Design the shaft that joins the flywheel of a 22 g rotor to its bearings in a satellite's momentum wheel, running at 8,000 rpm in vacuum. From the outer face of the front bearing, two 683 inner rings (3 mm bore) and the sleeve between them reach 10.1 mm back, where an M1.6 x 4 screw with a washer 1 mm thick must clamp them; going forward, the shaft passes a 6 mm hole in the fixed hub, and the flywheel's 3.5 mm bore, in brass with a boss 8 mm across, runs from 1.8 to 6.8 mm. Launch loads the rotor with 9 N, about 2 mm forward of the front bearing's middle. Two shafts are needed a year.

True running matters most at 8,000 rpm. The journal, shoulder and thread are therefore turned in one chucking from stainless steel 303; the shaft is then held by its journal in a collet while the flywheel's seat is cut.

The 3 mm journal is 9.9 long, 0.2 shorter than the stack of rings. The screw thus pulls on the rings and never bottoms on the shaft. Its threaded hole is 3.5 deep and leaves a wall of 0.7.

A 4.2 collar forms the shoulder. It is small enough to touch only the inner ring, and clears the hub's hole by 0.9. It is 1.8 long, so its other end locates the flywheel.

The seat is 3.505 across, cut to 0.005 over the measured bore, to hold the flywheel by interference alone, without a key or screw that would upset its balance. An interference of 0.025 would be too much: reckoned as elastic, it puts 330 MPa of pressure and 485 MPa of hoop tension on the flywheel's bore, and the brass yields at about 310. The 0.005 gives 66 MPa of pressure and 97 MPa of hoop tension, and at a friction of 0.1 still grips with 0.1 x 66 x 52 mm2 = 340 N, against a load of 9 N. Bending is slight: 9 x 2 = 18 N mm on 2.65 mm3 gives 7 MPa.

CAD program (FreeCAD, mm):

```python
"""Wheel shaft. z runs forward along its axis; the front bearing's outer face lies at z = 11.2."""

import FreeCAD as App
import Part
from FreeCAD import Vector

WEB_FROM = 13
WHEEL_TO = 18
BEARING_BORE = 3
HUB_L = 12
HUB_LIP = 0.8
SHAFT_COLLAR = 4.2
SHAFT_SEAT = 3.5
SHAFT_END = 1.3
SHAFT_THREAD = 3.5
PRESS = 0.005  # over the flywheel's measured bore; 0.025 would make the brass yield


def turned(*profile):
    """A piece of revolution about z from its half section (radius, z)."""
    points = [Vector(r, 0, z) for r, z in profile]
    face = Part.Face(Part.makePolygon(points + points[:1]))
    return face.revolve(Vector(0, 0, 0), Vector(0, 0, 1), 360)


def shaft_profile():
    journal, collar, seat, shoulder = BEARING_BORE / 2, SHAFT_COLLAR / 2, (SHAFT_SEAT + PRESS) / 2, HUB_L - HUB_LIP
    return [(0, SHAFT_END), (journal - 0.2, SHAFT_END), (journal, SHAFT_END + 0.2), (journal, shoulder), (collar, shoulder), (collar, WEB_FROM),
            (seat, WEB_FROM), (seat, WHEEL_TO - 0.3), (seat - 0.3, WHEEL_TO), (0, WHEEL_TO)]


def make_wheel_shaft():
    shaft = turned(*shaft_profile())
    hole = Part.makeCylinder(1.6 / 2, SHAFT_THREAD, Vector(0, 0, SHAFT_END))
    return shaft.cut(hole)


result = make_wheel_shaft()
Part.show(result)
```
